Two of these cross-members go in each glazed greenhouse door, one at the foot and one at mid-height.

- They fit between two upright members that stand 918 mm apart. The door is 32 mm thick.
- Each end is held by two No. 12 (5.5 mm) tapping screws, which come through the uprights lengthwise and enter by about 16 mm. They lie in the middle of the door's thickness, 18.4 mm from the part's upper and lower edges.
- The middle one holds 5 mm acrylic panes above and below, in rubber 10 mm thick overall, which must be squeezed to 9 mm. A pane laps 10 mm into the part and needs 4 mm more to grow.
- The lower one holds a pane above and a rubber sweep below, with a stem of 9 x 14 mm that is bedded in silicone.
- Height: 200 mm at most.
- Wind: 0.34 kN/m across the door.
- Damp air; 1,200 a year.

Both positions need a groove above and below, and the sweep's stem fits the same groove as a pane. One section therefore serves both: an aluminium 6063 extrusion, 185 mm high and 32 mm thick, with 2.2 mm walls. The grooves are 9 mm wide and 14 mm deep, which gives the pane its 10 mm lap and 4 mm of room.

The end screws run lengthwise, so their holes can be extruded too. Two 4.4 mm ports lie 18.4 mm from the edges, just behind the grooves, and the 5.5 mm screws cut their own thread. Each port has a 2.2 mm slit toward the hollow, so the die doesn't need another closed core.

Wind bends the rail with only 36 N·m, which its two faces carry at about 3 MPa. After extrusion it is just sawn square to 918 mm and powder-coated; no drilling is needed.

The part in CadQuery (millimetres):

```python
"""Door rail, standing on end: x runs up from its lower edge, y through the door, z along the rail from its middle."""

import cadquery as cq

DOOR_W = 1098
DOOR_T = 32
STILE_W = 90
DOOR_RAIL_H = 185
DOOR_WALL = 2.2
PANE_SLOT = 9
PANE_DEPTH = 14
PORT_D = 4.4
PORT_AT = 18.4
PORT_SLIT = 2.2
DOOR_RAIL_L = DOOR_W - 2 * STILE_W

length = DOOR_RAIL_L


def at_edges(x):
    """A workplane with a point at x from each edge of the rail."""
    return cq.Workplane("XY").pushPoints([(x, 0), (DOOR_RAIL_H - x, 0)])


def bars(x0, x1, height):
    """A bar at each edge of the rail, from x0 to x1 inward."""
    return at_edges((x0 + x1) / 2).rect(x1 - x0, height).extrude(length / 2, both=True)


def rods(diameter):
    """A rod at each screw port."""
    return at_edges(PORT_AT).circle(diameter / 2).extrude(length / 2, both=True)


tube = cq.Workplane("XY").box(DOOR_RAIL_H, DOOR_T, length).cut(
    cq.Workplane("XY").box(DOOR_RAIL_H - 2 * DOOR_WALL, DOOR_T - 2 * DOOR_WALL, length)
).translate((DOOR_RAIL_H / 2, 0, 0))

result = (
    tube
    # glazing grooves and screw ports
    .union(bars(0, PANE_DEPTH + DOOR_WALL, PANE_SLOT + 2 * DOOR_WALL))
    .union(rods(PORT_D + 2 * DOOR_WALL))
    .cut(bars(0, PANE_DEPTH, PANE_SLOT))
    .cut(rods(PORT_D))
    .cut(bars(PORT_AT, PORT_AT + PORT_D + DOOR_WALL, PORT_SLIT))
)
```
